- Holds the outer bearing of a robot's track axle and closes the track's side against fingers. Datum: the side plate's outer face on the axle's axis; outward counts as plus.
- The plate is 3 mm thick, with a 34.2 mm hole on the axis.
- Bearing: 28 mm outside, 8 mm wide, inner ring 17.1 mm. It is fixed on the axle and lies from −2 to +6 mm. The axle also ends at +6 mm.
- Three M4 x 12 screws come from inside the plate on a 23 mm radius, evenly spaced.
- For belt changes, plate and cap must slide off the bearing by hand.
- Radial load about 50 N. When the robot turns, the belt pushes the axle outward with up to about 40 N, and only the cap stops it.
- Annual quantity: 6.

Everything that matters here is round and on one axis, so I turn it from 6061. Spigot and seat are cut in one chucking, which keeps the bearing central in the plate.

A 34 mm spigot, 2.5 mm high, centres the cap in the plate's hole without reaching through it. The seat is 28.02 mm, so the bearing slides. Its floor is at +6.3 mm, 0.3 mm beyond the bearing, and the axle is never squeezed endwise. When a turn pushes the axle outward, the bearing's outer ring comes to rest on this floor; 40 N is little for 3.7 mm of aluminium and three M4 screws. A relief 20 mm across and 1 mm deep keeps the floor off the turning inner ring and axle end.

The outside is 56 mm across and 10 mm thick, closed but for the three screw holes. The M4 threads stand on the 23 mm radius, between spigot and rim. After the 3 mm plate, 9 mm of each screw is left, so it ends inside the cap and nothing sticks out.

The model, in CadQuery:

```python
"""Bearing cap. The outer bearing floats in it, so that the track's outer side slides off by hand."""

from math import cos, radians, sin
import cadquery as cq

LEAD_IN = 0.5
SLIP = -0.02
PLATE = 3
TRACK_GAP = 76
BEARINGS = {"F698": (8, 11.5, 19, 6), "608": (8, 12.5, 22, 7), "6001": (12, 17.1, 28, 8)}  # bore, inner ring, outside, width
MOUNT_REACH = 22
MOUNT_NOSE = 20
SPIGOT_D = 34
SPIGOT_H = 2.5
CAP_D, CAP_T, CAP_FLOAT, CAP_RELIEF, CAP_RELIEF_DEEP, CAP_SCREW_R, CAP_SCREW_ANGLES = 56, 10, 0.3, 20, 1, 23, (0, 120, 240)
TRACK_MID = MOUNT_REACH + PLATE + TRACK_GAP / 2  # along the axle, from the motor's gearbox on the track's inner side; only differences count here
TRACK_W = TRACK_GAP + 2 * PLATE  # over the side plates
AXLE_BEARINGS = MOUNT_REACH + MOUNT_NOSE - 1 - BEARINGS["6001"][3], TRACK_MID + TRACK_W / 2 - 2  # where each begins


def polar(r, angle):
    return r * cos(radians(angle)), r * sin(radians(angle))


def lathe(*corners):
    """A turned shape about z from its half section (r, z)."""
    return cq.Workplane("XZ").polyline(corners).close().revolve(360, (0, 0), (0, 1))


def bearing_seat(number, press):
    """Diameter and depth of the bore that takes this bearing."""
    return BEARINGS[number][2] - press, BEARINGS[number][3]


JOURNAL_L = BEARINGS["6001"][3]
AXLE_END = AXLE_BEARINGS[1] + JOURNAL_L
CAP_DEEP = AXLE_END + CAP_FLOAT - TRACK_MID - TRACK_W / 2

seat, c, deep = bearing_seat("6001", SLIP)[0], LEAD_IN, CAP_DEEP
blank = lathe((0, deep + CAP_RELIEF_DEEP), (CAP_RELIEF / 2, deep + CAP_RELIEF_DEEP), (CAP_RELIEF / 2, deep), (seat / 2, deep), (seat / 2, c - SPIGOT_H), (seat / 2 + c, -SPIGOT_H),
              (SPIGOT_D / 2 - c, -SPIGOT_H), (SPIGOT_D / 2, c - SPIGOT_H), (SPIGOT_D / 2, 0), (CAP_D / 2, 0), (CAP_D / 2, CAP_T - 1), (CAP_D / 2 - 1, CAP_T), (0, CAP_T))
cap = (
    blank.faces(">Z").workplane(origin=(0, 0, CAP_T))
    .pushPoints([polar(CAP_SCREW_R, a) for a in CAP_SCREW_ANGLES])
    .hole(4)
)

result = cap
```
